- Needed: 80,000 a year, four in each folding drone, one per arm hinge.
- The part stays still while the arm turns. It must press the arm against its open stop and hold it folded, 114° away in two of the hinges and 124° in the other two. It also serves as one of the arm's two bearings.
- Datum: its seat, a flat face with a 9.5 mm hole on the hinge axis. Two M2 threads lie 7.8 from the axis, 64° apart.
- The arm's face turns 4.5 beyond the seat. Its bore is 9.5, reamed.
- Inside that bore a steel cam, 9.3 across, carries a straight ridge 1.5 high with a 0.6 wide tip. Two keys, which reach 5.8 from the axis, make it turn with the arm and let it slide along the axis. A spring presses it toward this part with 105 N at rest and 150 N at the crest.
- The 4 mm hinge pin ends level with the arm's face. In half of the hinges it is a shoulder screw with an M3 thread 7 long, which must be held here.
- Wind and motor try to fold the arm with 0.6 N m. Hold about twice that, yet let a hand pass it with under 2 N m.
- Greased, dry, outdoors.

Sliding ridges under 150 N call for hard steel, and grooves, plate and boss in one small piece call for metal injection moulding. I use 420 stainless, hardened, with the boss ground afterwards to 9.46 so that it runs in the arm's 9.5 bore.

The boss is 7 mm high and so reaches 2.5 mm into the arm. Two grooves cross its end, 127° apart and 1.35 deep. The open stop comes 5° before one's bottom; both folded positions lie within 8° of the other's. Their flanks stand at 58°. With a friction angle of 6°, 150 N at the ridge's outer end, 4.65 mm from the axis, gives 150 x tan 64° x 4.65, or 1.4 N m at the crest. At the open stop the ridge sits 0.1 mm deeper than it would between flanks of 62°, so the spring gives about 96 N there, not 105, and that makes 0.9 N m. But the ridge's cam also rubs on its keys, about 5.3 mm from the axis, as it is pushed back. That divides both by 1 - 9.5 x tan 6° / 5.3, or 0.81, and makes them 1.8 and 1.1 N m.

So the arm holds nearly twice the 0.6 N m of wind and motor, and a hand passes it with less than the 2 allowed. Flanks of 62° would hold 1.6 N m, but they would take 2.2 to pass, 0.2 too much.

A 4.1 mm recess in the boss receives the pin's end, and an M3 thread runs on through the part for the hinges with a screw. The same piece therefore serves all four hinges.

The 1.5 mm plate points to one side only, where its two countersunk M2 screws also keep it from turning.

CAD program (build123d, mm):

```python
"""Fixed cam."""

import math
from build123d import *

DRAFT = 1
HINGE_PIN = (4, 20)
CAM_SEAT = 9.5
CAM_D, CAM_REACH, CAM_TOP, CAM_PLATE, CAM_SCREW = CAM_SEAT - 0.04, 4.5, 7, 1.5, (7.8, 32)
GROOVE = 1.35
GROOVE_FLANK = 58
GROOVE_LAND = 0.3
DETENT = 127
CUT = Mode.SUBTRACT


def point(u, v, h, axis):
    """u and v lie on the two other axes, h along the one named."""
    return Vector({"z": (u, v, h), "y": (u, h, v), "x": (h, u, v)}[axis])


def polar(r, angle):
    return r * math.cos(math.radians(angle)), r * math.sin(math.radians(angle))


def both(half):
    """A symmetric outline from its left half."""
    return [*half, *[(-p[0], *p[1:]) for p in reversed(half) if p[0]]]


def inset(corners, d):
    """The outline moved in by d; a corner is (u, v) or (u, v, radius)."""
    p = [Vector(c[0], c[1]) for c in corners]
    turn = math.copysign(1, sum(a.cross(b).Z for a, b in zip(p, p[1:] + p[:1])))
    moved = []
    for k, c in enumerate(corners):
        a, b = (p[k] - p[k - 1]).normalized(), (p[(k + 1) % len(p)] - p[k]).normalized()
        q = p[k] + Vector(-a.Y - b.Y, a.X + b.X) * (turn * d / (1 + a.dot(b)))
        moved.append((q.X, q.Y, *[max(r - d * math.copysign(1, turn * a.cross(b).Z), 0.2) for r in c[2:]]))
    return moved


def outline(corners, h, axis="z"):
    """h is a level on the axis, or gives that of a leaning plane at each corner."""
    p, runs = [point(c[0], c[1], h(*c[:2]) if callable(h) else h, axis) for c in corners], []
    for k, c in enumerate(corners):
        if len(c) < 3:
            runs.append([p[k]])
            continue
        a, b = (p[k - 1] - p[k]).normalized(), (p[(k + 1) % len(p)] - p[k]).normalized()
        half = math.acos(a.dot(b)) / 2
        runs.append([p[k] + a * (c[2] / math.tan(half)), p[k] + (a + b).normalized() * (c[2] / math.sin(half) - c[2]), p[k] + b * (c[2] / math.tan(half))])
    edges = []
    for run, following in zip(runs, runs[1:] + runs[:1]):
        if len(run) > 1:
            edges.append(Edge.make_three_point_arc(*run))
        edges.append(Edge.make_line(run[-1], following[0]))
    return Wire(edges)


def lofted(sections, axis="z", ruled=True):
    return Solid.make_loft([outline(corners, h, axis) for h, corners in sections], ruled)


def slab(corners, h0, h1, draft=DRAFT, axis="z"):
    """The outline at h0, extruded to h1 and narrowing by the draft."""
    if not draft:
        return Solid.extrude(Face(outline(corners, h0, axis)), point(0, 0, h1 - h0, axis))
    return lofted([(h0, corners), (h1, inset(corners, abs(h1 - h0) * math.tan(math.radians(draft))))], axis)


def post(u, v, d, h0, h1, draft=0, axis="z"):
    """A round boss or hole of diameter d at h0, narrowing by the draft to h1."""
    plane, length = Plane(point(u, v, h0, axis), z_dir=point(0, 0, h1 - h0, axis)), abs(h1 - h0)
    return Solid.make_cone(d / 2, d / 2 - length * math.tan(math.radians(draft)), length, plane) if draft else Solid.make_cylinder(d / 2, length, plane)


def turned(profile, axis="z", u=0, v=0):
    """A profile of (radius, height) revolved about an axis through (u, v)."""
    face = Face(Wire.make_polygon([point(u + r, v, h, axis) for r, h in profile]))
    return Solid.revolve(face, 360, Axis(point(u, v, 0, axis), point(0, 0, 1, axis)))


def cam_screws(heading):
    """The two screws of a cam plate that points that way, from its pivot."""
    return [polar(CAM_SCREW[0], heading + turn * CAM_SCREW[1]) for turn in (1, -1)]


def fixed_cam_blank(stock=0.0, hole=3):
    """The plate points along x and seats on z = 0. The boss is the arm's second bearing."""
    run = GROOVE / math.tan(math.radians(GROOVE_FLANK))
    groove = slab(both([(GROOVE_LAND, CAM_TOP - GROOVE), (GROOVE_LAND + 2 * run, CAM_TOP + GROOVE)]), -6, 6, 0, "x")
    with BuildPart() as cam:
        with BuildSketch():
            Circle(CAM_D / 2 + 0.8)
            with Locations(*cam_screws(0)):
                Circle(2.9)
            Polygon((0, -CAM_D / 2 - 0.8), (6.2, -7), (9.5, -4.1), (9.5, 4.1), (6.2, 7), (0, CAM_D / 2 + 0.8), align=None)
        extrude(amount=-CAM_PLATE)
        add(post(0, 0, CAM_D + 2 * stock, 0, CAM_TOP, 0.5 * bool(stock)))
        add(turned([(CAM_D / 2 - 0.2, CAM_TOP), (CAM_D / 2 + 0.4, CAM_TOP - 0.6), (CAM_D / 2 + 0.4, CAM_TOP)]), mode=CUT)  # lead-in
        add([Rot(0, 0, turn * DETENT / 2) * groove for turn in (1, -1)], mode=CUT)
        add([post(0, 0, HINGE_PIN[0] + 0.1, CAM_TOP, CAM_REACH), post(0, 0, hole, CAM_REACH, -CAM_PLATE, 0.5 * bool(stock))], mode=CUT)  # the pin's seat; M3 for the hinge screw
        add([turned([(0, 0), (1.1, 0), (1.1, 1.2 - CAM_PLATE), (2.3, -CAM_PLATE), (0, -CAM_PLATE)], "z", u, v) for u, v in cam_screws(0)], mode=CUT)
    return cam.part


with BuildPart() as cam:
    add(fixed_cam_blank())

result = cam.part
```
